Flat bars that hold a cinema camera on a drone turn on four pivots. This part carries one pivot above the deck. Datum: deck surface below the pivot, x along the pivot axis, y forward.

- The pivot axis is 8 mm above the deck. An M4 screw enters from +x through a bar 4 mm thick and 14.5 mm wide, which turns against the part's +x face.
- An M4 lock nut, 7 mm across flats with a 3.2 mm hexagon, goes on the other side. No spanner reaches it.
- The deck has M3 threads at x = 0, y = ±11.2. The bar's inner face runs at x = 3.75.
- Load: 50 N in any direction square to the axis, and about 1,250 N of clamping along it.
- Another bar comes down over the part, so stay within 7 mm of the axis above it.
- Left and right places should share one part.
- Outdoor use; 800 a year.

Clamping governs: 50 N upwards in the bar, 9.5 mm from the foot's far edge, puts only 50 × 9.5 / 3.75 / 2 = 63 N on each foot screw. I mill the block from 7075-T6 and anodise it black against weather.

It is 7.5 mm wide. A hexagonal pocket, 7.3 mm across flats and 4.4 mm deep, keeps the nut from turning and leaves 3.1 mm of metal under it. The pivot can then be tightened with one key from outside.

The boss has a 6.5 mm radius, inside the 7 mm limit, with about 2.4 mm of wall at the pocket's corners. The foot is 4.5 mm thick, with rounded ends. Its screw heads start 8.45 mm from the middle, and the 1.6 mm fillets beside the boss end at 8.1 mm, so the heads sit flat.

The block is symmetrical fore and aft. Turned by 180°, it serves the other side.

The model, in FreeCAD:

```python
"""Pivot block. The bar bears on its +x face; the lock nut lies in the other."""

import math

import FreeCAD as App
import Part
from FreeCAD import Vector

END_BREAK = 0.3  # chamfer at the mouths of the nut pocket and the M4 hole
M3_CLEAR = 3.2
M4_CLEAR = 4.2
PIVOT_H = 8
BLOCK_W = 7.5
BLOCK_BASE = 4.5
BLOCK_BOSS_R = 6.5
BLOCK_PITCH = 22.4
BLOCK_BLEND = 1.6
HEX_AF, HEX_DEPTH, HEX_R = 7.3, 4.4, 0.8  # holds an ISO 10511 M4 nut; its depth
SIDES = (1, -1)  # fore, aft


def lead_in(d):
    """The diameter of the chamfer at a hole's mouth."""
    return d + 2 * END_BREAK


BLOCK_HOLES = [(0, s * BLOCK_PITCH / 2) for s in SIDES]


def block_profile():
    end = (BLOCK_PITCH + BLOCK_W) / 2 + 1  # runs past the rounded ends
    points = [(BLOCK_BOSS_R, PIVOT_H), (BLOCK_BOSS_R, BLOCK_BASE), (end, BLOCK_BASE), (end, 0),
              (-end, 0), (-end, BLOCK_BASE), (-BLOCK_BOSS_R, BLOCK_BASE), (-BLOCK_BOSS_R, PIVOT_H)]
    points = [Vector(-BLOCK_W, y, z) for y, z in points]
    top = Part.Arc(points[-1], Vector(-BLOCK_W, 0, PIVOT_H + BLOCK_BOSS_R), points[0])
    return Part.Face(Part.Wire(Part.makePolygon(points).Edges + [top.toShape()]))


def block_outline():
    """The block seen from above, with round ends."""
    r, y = BLOCK_W / 2, BLOCK_PITCH / 2
    a, b, c, d = Vector(r, -y, 0), Vector(r, y, 0), Vector(-r, y, 0), Vector(-r, -y, 0)
    return Part.Face(Part.Wire([
        Part.LineSegment(a, b).toShape(),
        Part.Arc(b, Vector(0, y + r, 0), c).toShape(),
        Part.LineSegment(c, d).toShape(),
        Part.Arc(d, Vector(0, -y - r, 0), a).toShape(),
    ]))


def nut_pocket(flats):
    r = flats / 2 / math.cos(math.radians(30))
    points = [Vector(-BLOCK_W / 2,
                     r * math.cos(math.radians(60 * i)),
                     PIVOT_H + r * math.sin(math.radians(60 * i))) for i in range(6)]
    hexagon = Part.Face(Part.makePolygon(points + points[:1]))
    pocket = hexagon.extrude(Vector(HEX_DEPTH, 0, 0))
    corners = [e for e in pocket.Edges if e.BoundBox.XLength > HEX_DEPTH / 2]
    return pocket.makeFillet(HEX_R, corners)


block = block_profile().extrude(Vector(2 * BLOCK_W, 0, 0))
blends = [e for e in block.Edges
          if abs(abs(e.CenterOfMass.y) - BLOCK_BOSS_R) < 1e-4
          and abs(e.CenterOfMass.z - BLOCK_BASE) < 1e-4]
block = block.makeFillet(BLOCK_BLEND, blends)
block = block.common(block_outline().extrude(Vector(0, 0, PIVOT_H + BLOCK_BOSS_R + 1)))

block = block.cut(nut_pocket(HEX_AF))
nut_face = min(block.Faces, key=lambda f: f.CenterOfMass.x)
mouth = [w for w in nut_face.Wires if not w.isSame(nut_face.OuterWire)][0]
block = block.makeChamfer(END_BREAK, mouth.Edges)

block = block.cut(Part.makeCylinder(M4_CLEAR / 2, BLOCK_W, Vector(-BLOCK_W / 2, 0, PIVOT_H), Vector(1, 0, 0)))
block = block.cut(Part.makeCone(lead_in(M4_CLEAR) / 2, M4_CLEAR / 2, END_BREAK,
                                Vector(BLOCK_W / 2, 0, PIVOT_H), Vector(-1, 0, 0)))
for x, y in BLOCK_HOLES:
    block = block.cut(Part.makeCylinder(M3_CLEAR / 2, BLOCK_BASE + 2, Vector(x, y, -1)))

result = block
Part.show(result)
```
